- Rear wall of a two-part belt guard, facing the engine. The halves slide in from the sides and meet on the centreline. Fan air enters through it.
- Datum: y outward from the centreline, z from the fan's axis.
- Edges: a ledge at z = −265; a side sheet with its outer face at y = 472, leaning in by 15° above z = 280; a roof at z = 448.
- Engine parts pass through the wall: a 110 mm spindle at (0, 0) and, on the far half only, a 54 mm tensioner pivot at (45, −147) and a 56 mm alternator nose at (270, −117). They rock; leave 20 mm clear.
- Belts and pulleys run in front: 220 mm across at (0, 0), 70 mm at (270, −117).
- Other openings: 12 mm wide at most.
- 800 a year.

The wall must close round parts that move with the engine, yet slide in past them from the side. So all cut-outs open toward the other half.

Round the spindle the edge stands at 78 mm, which leaves 23 mm. On the far half, a notch 100 mm high runs out to y = 325 and leaves 22 mm above and below the alternator's nose. Below the notch the far edge stands at 95 mm, to pass the tensioner's pivot. The near half fills that room: two arms reach 90 mm past the centreline, under and over the pivot, and leave 20 mm round it. These gaps exceed 12 mm; that is the price of an engine on rubber.

The plate is flat 2 mm DC01, laser cut, welded into its half and powder coated with it. The halves have different outlines, 400 a year of each; `FAR` in the program picks the far one. One shape, turned over, would give the near half a notch that it does not need, open 100 mm high against the limit of 12 mm.

The far half cannot do without its notch. Left open, it would stand 100 mm high for 170 mm between pivot and nose, and a hand could reach the belts through it from the 40 mm gap in front of the gear case. So a closing plate goes on once both halves are in place, and the set must not run without it. It is asked of the guard's designer: 2 mm DC01, 160 × 160 mm, from y = 77 to 237 and from z = −200 to −40, with a bite in each side that keeps 20 mm from pivot and nose. It is lowered from above, between the wall and the engine. A tab at its foot hooks through the notch over the lower edge, and two M6 screws hold its top. For them the far half has two 8 mm holes, with weld nuts on the belts' side. With the plate on, only the gaps round spindle, pivot and nose exceed 12 mm.

Air passes through 201 slots of 48 × 9 mm, or 0.087 m². They start just above the fan's axis and well out from it, which keeps them about 100 mm or more from belts and pulleys.

CAD program (CadQuery, mm):

```python
"""Belt guard back. Flat, drawn as seen from the engine; cut out round tensioner, fan bracket and charging alternator. Its slots keep 80 from belts and pulleys.
Either half is drawn on the near side, and the far one is then turned over: x = 0 is the centreline and outward is -x; y is the height from the fan's axis"""

import math
import cadquery as cq

SIDES = (-1, 1)  # control side, far side
FAN_Z = 1162
SHEET_T = 2
SHROUD_Z = 587
GUARD_X, GUARD_Z, BELT_GUARD_X, BELT_GUARD_Y = (-140, -18), (-617, SHROUD_Z), 223, 470
GUARD_STEP = -265
FAR = False  # True draws the far half
GUARD_THROAT, SPINDLE_ROOM, NOTCH_HALF, NOTCH_END = 95, 78, 50, 325  # cut-outs, 22 and more clear of the engine at rest, so that it can roll
SPINDLE_TIP = (45, -30)  # the far half's edge slants in under the spindle, from this height to this distance from the centreline
ARM_END, ARM_CUT, PIVOT_EDGE, PIVOT_ROOM = 90, 15, 2, (-194, -100)  # the near half's arms, 20 clear of the tensioner's pivot; the cut corner clears the far half's ledge
PLATE_SCREWS = [(-215, -52), (-100, -52)]  # M6 weld nuts on the far half, for the plate that closes its notch
GUARD_KNEE, GUARD_LEAN, GUARD_SLOPE = 280, 15, 30
SLOT_W = 9
SLOT_PITCH = (26, 14)
LONG_SLOT_L, LONG_SLOT_PITCH = 48, 52  # in the guards' backs, roofs and floors; with the sides they open 1.1 m2 to the fan
SHAFT_Z = 715
FAN_RISE, CHARGING_AXIS = FAN_Z - SHAFT_Z, (270, 330)


def long_slots(us, vs):
    """A field of long slots in straight rows, centred between its edges."""
    columns, rows = int((us[1] - us[0] - LONG_SLOT_L) // LONG_SLOT_PITCH), int((vs[1] - vs[0] - SLOT_W) // SLOT_PITCH[1])
    return (
        cq.Workplane("XY", origin=(sum(us) / 2, sum(vs) / 2, 0))
        .rarray(LONG_SLOT_PITCH, SLOT_PITCH[1], columns + 1, rows + 1)
        .rect(LONG_SLOT_L, SLOT_W)
        .extrude(SHEET_T)
    )


def lean_y(z):
    """The inner face of the belt guard's near side, which leans in above its knee."""
    return (z - GUARD_KNEE) * math.tan(math.radians(GUARD_LEAN)) - BELT_GUARD_Y


def roof_z(x):
    """The underside of the belt guard's sloping roof."""
    return GUARD_Z[1] - (x - GUARD_X[1]) * math.tan(math.radians(GUARD_SLOPE))


y, top, (low, high) = -BELT_GUARD_Y - SHEET_T, roof_z(BELT_GUARD_X), (CHARGING_AXIS[1] - FAN_RISE + s * NOTCH_HALF for s in SIDES)
# corners of the cut-outs, each with its radius
if FAR:
    foot = -GUARD_THROAT
    inner = [(-GUARD_THROAT, low, 10), (-NOTCH_END, low, 40), (-NOTCH_END, high, 40), (-SPINDLE_TIP[0], high, 5), (-SPINDLE_ROOM, SPINDLE_TIP[1], 10), (-SPINDLE_ROOM, SPINDLE_ROOM, 60)]
else:
    foot, (under, over) = ARM_END - ARM_CUT, PIVOT_ROOM
    inner = [(ARM_END, GUARD_STEP + ARM_CUT, 5), (ARM_END, under, 5), (-PIVOT_EDGE, under, 45), (-PIVOT_EDGE, over, 45), (ARM_END, over, 5),
             (ARM_END, -SPINDLE_ROOM, 5), (-SPINDLE_ROOM, -SPINDLE_ROOM, 60), (-SPINDLE_ROOM, SPINDLE_ROOM, 60)]
fields = (((-458, -196), (5, 190)), ((-424, -10), (195, top - 10)))

plate = (
    cq.Workplane("XY")
    .polyline([
        (y, GUARD_STEP),
        (foot, GUARD_STEP),
        *[(u, v) for u, v, _ in inner],
        (-1, SPINDLE_ROOM),
        (-1, top),
        (lean_y(top) - SHEET_T, top),
        (y, GUARD_KNEE),
    ])
    .close()
    .extrude(SHEET_T)
)
for u, v, r in inner:
    plate = plate.edges("|Z").edges(cq.selectors.NearestToPointSelector((u, v, SHEET_T / 2))).fillet(r)

if FAR:
    plate = plate.cut(cq.Workplane("XY").pushPoints(PLATE_SCREWS).circle(4).extrude(SHEET_T))

for field in fields:
    plate = plate.cut(long_slots(*field))

result = plate
```
